In a small robot's leg, two shins meet at the ankle with a thigh's plane between them. This is the shin nearer the body. It turns freely on an axle fixed to the other shin.

Datum: ankle axis, X to the knee, Z outboard, z = 0 on the inboard face; mm.
- Ankle: two bearings 15 × 24 × 5 with 26 × 1.1 flanges outward. Their outer faces lie at z = −1.1 and z = 19.0, clamped through their inner rings and a metal spacer between these, 10.1 long and 23.5 across its collar.
- The other shin's face is at z = 19.4.
- Thighs swing between z = 9.7 and z = 18, except round the ankle.
- Knee at x = 165: a metal pin, 17.5 across, enters from inboard and must not turn. Its head, flush, is 22 across and 1.5 thick, with flats 19.5 apart along X.
- Sideways load: up to 2.2 N·m at the knee, from a knock on the wheel.
- Indoor use; ten a year.

A plain flat link cannot reach the other shin, so this one grows a boss at the ankle. The boss is 18 mm high and leaves 1.4 mm to its neighbour. It puts the bearing centres 15 mm apart, which holds the two shins in line far better than a pair side by side in a thin plate. A 10 mm radius leads the side load from boss into plate without a sharp corner.

The rest is a strip 30 mm wide and 8.3 mm thick, which clears the thigh by 1.4 mm.

It is printed in PETG, flat, with the boss up. Ankle and knee seats are then bored in one set-up, 0.08 mm under the parts pressed into them, and the boss is faced to height. A 0.4 mm recess in its top puts 17.6 mm of plastic between flanges 17.9 mm apart. That 0.3 mm keeps the clamp in the inner rings and out of the balls. At the knee, a recess with two flats stops the pin turning.

The model, in FreeCAD:

```python
"""Inner shin. From the ankle to the rear knee. Its boss bridges the thighs' plane."""

import math

import FreeCAD as App
import Part
from FreeCAD import Vector

LEAD_IN = 0.3
SHIN_L = 165.0
LINK_W = 30.0
LINK_T = 8.3
LINK_GAP = 1.4
BLEND_R = 10.0  # from the inner shin into its boss
PIVOT_OUT = 24.0
PIVOT_W = 5.0
PIVOT_FLANGE_D, PIVOT_FLANGE_T = 26.0, 1.1
PRESS = 0.08  # bearing rings and the knee pin in their bored seats
PIVOT_SEAT = PIVOT_OUT - PRESS
BOSS_L = 2 * LINK_T + LINK_GAP
FLANGE_FLOAT = 0.3
KNEE_STACK = 2 * PIVOT_W  # two like bearings, side by side in the thigh at the knee
SPOT_D, SPOT_DEPTH = PIVOT_FLANGE_D + 0.4, (LINK_T + FLANGE_FLOAT + 2 * PIVOT_FLANGE_T - KNEE_STACK) / 2  # recess milled under the outboard flange, as deep as those in the thigh
FOOT_D = 17.5
KNEE_HEAD = (22.0, 19.5)
HEAD_T = 1.5
HEAD_R = 3.5
HEAD_PLAY = 0.2
PIN_SEAT = FOOT_D - PRESS


def link_outline(length):
    r = LINK_W / 2
    return Part.Face(Part.Wire([
        Part.LineSegment(Vector(0, -r, 0), Vector(length, -r, 0)).toShape(),
        Part.Arc(Vector(length, -r, 0), Vector(length + r, 0, 0), Vector(length, r, 0)).toShape(),
        Part.LineSegment(Vector(length, r, 0), Vector(0, r, 0)).toShape(),
        Part.Arc(Vector(0, r, 0), Vector(-r, 0, 0), Vector(0, -r, 0)).toShape(),
    ]))


def head_outline(head, play=0.0):
    """A round head with two flats, which lie along X."""
    across, flats = head
    r = (across + play) / 2
    h = (flats + play) / 2
    corner = HEAD_R + play / 2

    # centre of the corner's arc, which touches both the flat and the round
    cy = h - corner
    cx = math.sqrt((r - corner) ** 2 - cy ** 2)
    a = math.atan2(cy, cx)
    mid = (a + math.pi / 2) / 2
    mx, my = cx + corner * math.cos(mid), cy + corner * math.sin(mid)
    tx, ty = r * math.cos(a), r * math.sin(a)

    edges = []
    for s in (1, -1):
        edges += [
            Part.LineSegment(Vector(-s * cx, s * h, 0), Vector(s * cx, s * h, 0)).toShape(),
            Part.Arc(Vector(s * cx, s * h, 0), Vector(s * mx, s * my, 0), Vector(s * tx, s * ty, 0)).toShape(),
            Part.Arc(Vector(s * tx, s * ty, 0), Vector(s * r, 0, 0), Vector(s * tx, -s * ty, 0)).toShape(),
            Part.Arc(Vector(s * tx, -s * ty, 0), Vector(s * mx, -s * my, 0), Vector(s * cx, -s * h, 0)).toShape(),
        ]
    return Part.Face(Part.Wire(edges))


def circles(part, diameter):
    return [e for e in part.Edges if isinstance(e.Curve, Part.Circle) and abs(2 * e.Curve.Radius - diameter) < 1e-3]


neck = LINK_W / 2 + 0.1
shin = link_outline(SHIN_L).extrude(Vector(0, 0, BOSS_L))

# drawn on the -X side, so that the seam of the revolved relief stays clear of the link
far = neck + SHIN_L + LINK_W
top = LINK_T + 2 * BLEND_R
bend = BLEND_R * (1 - math.sqrt(0.5))
blend_start = Vector(-neck, 0, LINK_T + BLEND_R)
blend_end = Vector(-neck - BLEND_R, 0, LINK_T)
relief = Part.Face(Part.Wire([
    Part.Arc(blend_start, Vector(-neck - bend, 0, LINK_T + bend), blend_end).toShape(),
    Part.LineSegment(blend_end, Vector(-far, 0, LINK_T)).toShape(),
    Part.LineSegment(Vector(-far, 0, LINK_T), Vector(-far, 0, top)).toShape(),
    Part.LineSegment(Vector(-far, 0, top), Vector(-neck, 0, top)).toShape(),
    Part.LineSegment(Vector(-neck, 0, top), blend_start).toShape(),
]))
shin = shin.cut(relief.revolve(Vector(0, 0, 0), Vector(0, 0, 1), 360))

shin = shin.cut(Part.makeCylinder(PIVOT_SEAT / 2, BOSS_L + 2, Vector(0, 0, -1)))
shin = shin.cut(Part.makeCylinder(SPOT_D / 2, SPOT_DEPTH + 1, Vector(0, 0, BOSS_L - SPOT_DEPTH)))

# the knee pin goes in from inboard
shin = shin.cut(Part.makeCylinder(PIN_SEAT / 2, LINK_T + 2, Vector(SHIN_L, 0, -1)))
head = head_outline(KNEE_HEAD, HEAD_PLAY).extrude(Vector(0, 0, HEAD_T + 1))
shin = shin.cut(head.translated(Vector(SHIN_L, 0, -1))).removeSplitter()

shin = shin.makeChamfer(LEAD_IN, circles(shin, PIVOT_SEAT) + [e for e in circles(shin, PIN_SEAT) if e.Curve.Center.z < LINK_T - 1])

result = shin
Part.show(result)
```
